Design the link that turns on a robot arm's base and carries its shoulder joint. Take the point where its roll and pitch axes cross as the datum. The roll joint's seam is 130 mm along the roll axis; the pitch joint's seam is 10 mm to one side, on the pitch axis. Both joints have an 80 mm ring, 8 mm wide, with ten radial M3 threads 5.2 mm from the seam and a 3 mm clocking pin 3.3 mm from it, and a 90 by 17 mm rubber band over the seam. The threads are 32° apart, the first 36° from the pin, which points to the roll joint on the pitch ring and to the cap's side on the roll ring. The roll joint reaches 33 mm in from its seam, 75 mm across; the pitch joint reaches 66 mm in, 78 mm across for the first 26 mm and 68 mm beyond. A snap cap closes the far side there: its seat leans 13°, farther out toward the roll joint, and crosses the pitch axis 41.6 mm from the datum, and its rim is 75.5 mm across, with barbs to 77 mm that are widest 2.5 mm deep and a 3.5 mm key toward the roll joint. Five loose wires run through. Either joint can load the link with 107 N m. Indoor use, 200 a year.

Two large bores at right angles, joined by a curved hollow, call for a cored casting: A356 in sand, with 4 mm walls. The narrowest section, just past the barrel, is about 84 by 49 mm, and 107 N m about the pitch axis gives roughly 8 MPa there.

Both ends are machined alike. An 80 mm bore with a 1 mm shoulder stops the ring, ten countersunk holes take the radial screws, and a slot takes the pin. Outside, each end is 87.4 mm across under the band.

The cap's side is cut off along the leaning plane, with a 76 mm opening, so the joint's rear can be reached with the link in place. A 2 mm lip round it is undercut by 3.8 mm, and the barbs snap behind that. The undercut leaves only about 2.5 mm of wall at the barrel's sides, where the skin already draws in toward the cap. The key's notch goes right through the lip. The skin blends from the barrel into the round neck without a step, and the hollow follows it, so the wall stays even and the wires have a clear way.

The part in CadQuery (millimetres):

```python
"""Shoulder."""

import math
import cadquery as cq

SHOULDER_HEIGHT = 245
J1_HEIGHT = 115
J2_ASIDE = 10
SEAM_GAP = 0.6
BAND_PLAY = 0.2
BAND_DEPTH = 1.3
RING_WIDTH, LEDGE_WIDTH, LEDGE_DEPTH, LEDGE_RUN_OUT, LEAD_IN = 8, 1, 3, 2.4, 0.4
RADIAL_SCREW_MARGIN = 2.2
HEAD_SUNK = 0.1
PIN_SLOT_WIDTH = 3.1
PIN_SLOT_DEPTH = 5.2
CLEARANCE = {2.5: 2.9, 3: 3.4, 4: 4.5, 5: 5.5, 6: 6.6}
CONE_HEAD = 2.24  # ISO 10642: head diameter over thread diameter

# The joint module, the same at both ends
SKIN_R = 45  # the links at this joint
BAND_WIDTH = 17
FIT_R = 40  # pilot rings of housing and drum
SCREW = 3
COLLAR_R = SKIN_R - BAND_DEPTH
GROOVE = BAND_WIDTH / 2 + BAND_PLAY
SCREW_AT = SCREW + RADIAL_SCREW_MARGIN
AIR = 0.5  # between neighbours that must not touch

LENGTH = SHOULDER_HEIGHT - J1_HEIGHT
LINK_WALL = 4
SKIN_SECTIONS, SKIN_POINTS = 54, 24
# rows steer the skin as the control polygon of a spline, from the barrel to the neck:
# y, z on the inside of the bend; y, z on its outside; half width; fullness and egg shape in per cent.
ROWS = (
    (-1, 45, -12, -45, 45, 0, 0), (-4, 45, -33, -45, 45, 0, 0), (-10, 45, -55, -42, 45, 4, -1), (-15, 45, -68, -9, 45, 8, -4),
    (-13, 47, -62, 27, 44, 6, -4), (-1, 56, -48, 56, 42, 5, -3), (15, 75, -43, 75, 41, 2, -2), (33, 89, -44, 89, 43, 1, -1),
    (45, 98, -45, 98, 45, 0, 0), (45, 112, -45, 112, 45, 0, 0))
# lean of the cap's plane, its distance from the origin, radius of the opening, and how far that is undercut for the barbs
CAP_LEAN, CAP_DISTANCE, CAP_R, CAP_UNDERCUT = 13, 40.5, 38, 3.8
CAP_LEDGE, CAP_CATCH, CATCH_WIDTH = 4.5, 2, 4
KEY_WIDTH = 4
KEY_DEPTH = CAP_CATCH + AIR  # the key's notch goes through the ledge

# The middle of the band on the barrel; Z points into the link, X toward the neck.
pitch_port = cq.Plane(origin=(0, J2_ASIDE, 0), xDir=(0, 0, 1), normal=(0, -1, 0))
roll_port = cq.Plane(origin=(0, 0, LENGTH), xDir=(0, -1, 0), normal=(0, 0, -1))

# The middle of the opening under the cap; Z points out of the link, Y toward the neck.
lean = math.radians(CAP_LEAN)
cap_seat = cq.Plane(origin=(0, -CAP_DISTANCE / math.cos(lean), 0), xDir=(1, 0, 0), normal=(0, -math.cos(lean), -math.sin(lean)))


def turned(plane, corners):
    """An outline of (r, z) corners, revolved about the plane's Z axis."""
    return cq.Workplane(plane).transformed(rotate=(90, 0, 0)).polyline(corners).close().revolve(360, (0, 0, 0), (0, 1, 0))


def countersunk(size, depth, sunk=0):
    """The room of a clearance hole whose countersink takes the head so far under the origin."""
    head, hole = CONE_HEAD * size / 2 + sunk, CLEARANCE[size] / 2
    return turned(cq.Plane.XY(), [(0, 0.1), (head + 0.1, 0.1), (hole, hole - head), (hole, -depth), (0, -depth)])


def inward(before, at, after, depth):
    """A corner of a polygon, moved so far to the left of its two sides."""
    before, at, after = cq.Vector(*before), cq.Vector(*at), cq.Vector(*after)
    one, two = (at - before).normalized(), (after - at).normalized()
    way = (one + two).normalized()
    return (at + cq.Vector(-way.y, way.x) * (depth / way.dot(one) ** 0.5)).toTuple()[:2]


def skin_rows(depth):
    """All rows of the skin, or of the room so deep under it; a room runs a little past both ends."""
    y, r = J2_ASIDE - GROOVE, SKIN_R
    z, s = LENGTH - GROOVE, SKIN_R
    rows = [(y, r, y, -r, r, 0, 0), *ROWS, (s, z, -s, z, s, 0, 0)]
    if not depth:
        return rows
    y, r, z, s = y + AIR, r - depth, z + AIR, s - depth
    middle = lambda row: ((row[0] + row[2]) / 2, (row[1] + row[3]) / 2)
    inner = [(*inward(a[:2], b[:2], c[:2], depth), *inward(a[2:4], b[2:4], c[2:4], -depth),
              b[4] - depth * math.hypot(1, (c[4] - a[4]) / math.dist(middle(a), middle(c))), *b[5:]) for a, b, c in zip(rows, rows[1:], rows[2:])]
    return [(y, r, y, -r, r, 0, 0), *inner, (s, z, -s, z, s, 0, 0)]


def skin_section(rows, u):
    """Half the section at u, from 0 at the barrel's band to 1 at the neck's, on the cubic B-spline of the rows."""
    spans = len(rows) - 3
    knots = [0, 0, 0, *range(spans + 1), spans, spans, spans]
    k = min(int(u * spans), spans - 1)
    near = rows[k:k + 4]
    for level in (1, 2, 3):
        shares = [(u * spans - knots[k + j]) / (knots[k + j + 4 - level] - knots[k + j]) for j in range(level, 4)]
        near = [[a + (b - a) * t for a, b in zip(p, q)] for p, q, t in zip(near, near[1:], shares)]
    y0, z0, y1, z1, half, full, egg = near[0]
    points = []
    for j in range(SKIN_POINTS + 1):
        c, s = math.cos(math.pi * j / SKIN_POINTS), math.sin(math.pi * j / SKIN_POINTS)
        across = (1 - c * (1 + full / 100 * s * s)) / 2
        points.append(cq.Vector(half * s * (1 + full / 100 * c * c + egg / 100 * c), y0 + (y1 - y0) * across, z0 + (z1 - z0) * across))
    return points


def skin(depth=0):
    """The link's outer body, or the room that lies so deep inside it: one half laid through its sections, and mirrored at the parting."""
    rows = skin_rows(depth)
    sections = [skin_section(rows, k / SKIN_SECTIONS) for k in range(SKIN_SECTIONS + 1)]
    half = cq.Face.makeSplineApprox(sections, tol=0.03, minDeg=3, maxDeg=5)
    sides = cq.Shell.makeShell([half, half.mirror("YZ")])
    mouths = cq.Wire.combine([edge for edge in sides.Edges() if abs(edge.Center().x) > 1])
    shell = cq.Shell.makeShell([*sides.Faces(), *(cq.Face.makeFromWires(mouth) for mouth in mouths)])
    return cq.Workplane(obj=cq.Solid.makeSolid(shell))


def beyond_cap_seat(depth=0):
    """All that lies outside the cap's plane, lowered by depth."""
    return cq.Workplane(cap_seat).workplane(offset=-depth).circle(2 * SKIN_R).extrude(50)


def add_collar(body, port):
    """The machined end of a link, with the band's seat outside and the module's pilot inside."""
    start, stop, end = SEAM_GAP / 2, SEAM_GAP / 2 + RING_WIDTH, GROOVE + LEDGE_DEPTH
    inner = FIT_R - LEDGE_WIDTH

    # Behind its shoulder a collar runs out into the wall at 45 degrees.
    ring = turned(port, [(0, start), (0, end - AIR), (inner - AIR, end - AIR), (inner + LEDGE_RUN_OUT, end + LEDGE_RUN_OUT),
                         (COLLAR_R, GROOVE + 1), (COLLAR_R, start)])

    # The bore from its mouth inward: the pilot, the shoulder that the module stops on, and the way past it.
    bore = turned(port, [(0, start), (FIT_R + LEAD_IN, start), (FIT_R, start + LEAD_IN), (FIT_R, stop), (inner, stop),
                         (inner, end + AIR), (0, end + AIR)])

    # The countersunk holes under the band, clear of the shoulder's overhanging neck, and the slot for the clocking pin.
    screw = (
        countersunk(SCREW, COLLAR_R - FIT_R + 0.5, HEAD_SUNK)
        .rotate((0, 0, 0), (0, 1, 0), 90)
        .translate((0, 0, SCREW_AT))
        .val()
    )
    screws = (
        cq.Workplane(port)
        .polarArray(COLLAR_R, 36, 288, 10)
        .eachpoint(lambda spot: screw.moved(spot), useLocalCoordinates=True)
    )
    slot = cq.Workplane(port).center(FIT_R + 1, 0).box(8, PIN_SLOT_WIDTH, 2 * PIN_SLOT_DEPTH)

    return body.union(ring).cut(bore).cut(screws).cut(slot)


# The hollow inside the link; under the cap it leaves a ledge.
link_room = skin(LINK_WALL).cut(beyond_cap_seat(CAP_LEDGE))

catch = CAP_R + CAP_UNDERCUT
opening = turned(cap_seat, [(0, 1), (CAP_R, 1), (CAP_R, -CAP_CATCH), (catch, -CAP_CATCH),
                            (catch, -CAP_CATCH - CATCH_WIDTH), (0, -CAP_CATCH - CATCH_WIDTH)])
key = cq.Workplane(cap_seat).center(0, CAP_R).circle(KEY_WIDTH / 2).extrude(KEY_DEPTH, both=True)

part = skin().cut(link_room).cut(beyond_cap_seat()).cut(opening).cut(key)
part = add_collar(part, pitch_port)
part = add_collar(part, roll_port)

result = part
```
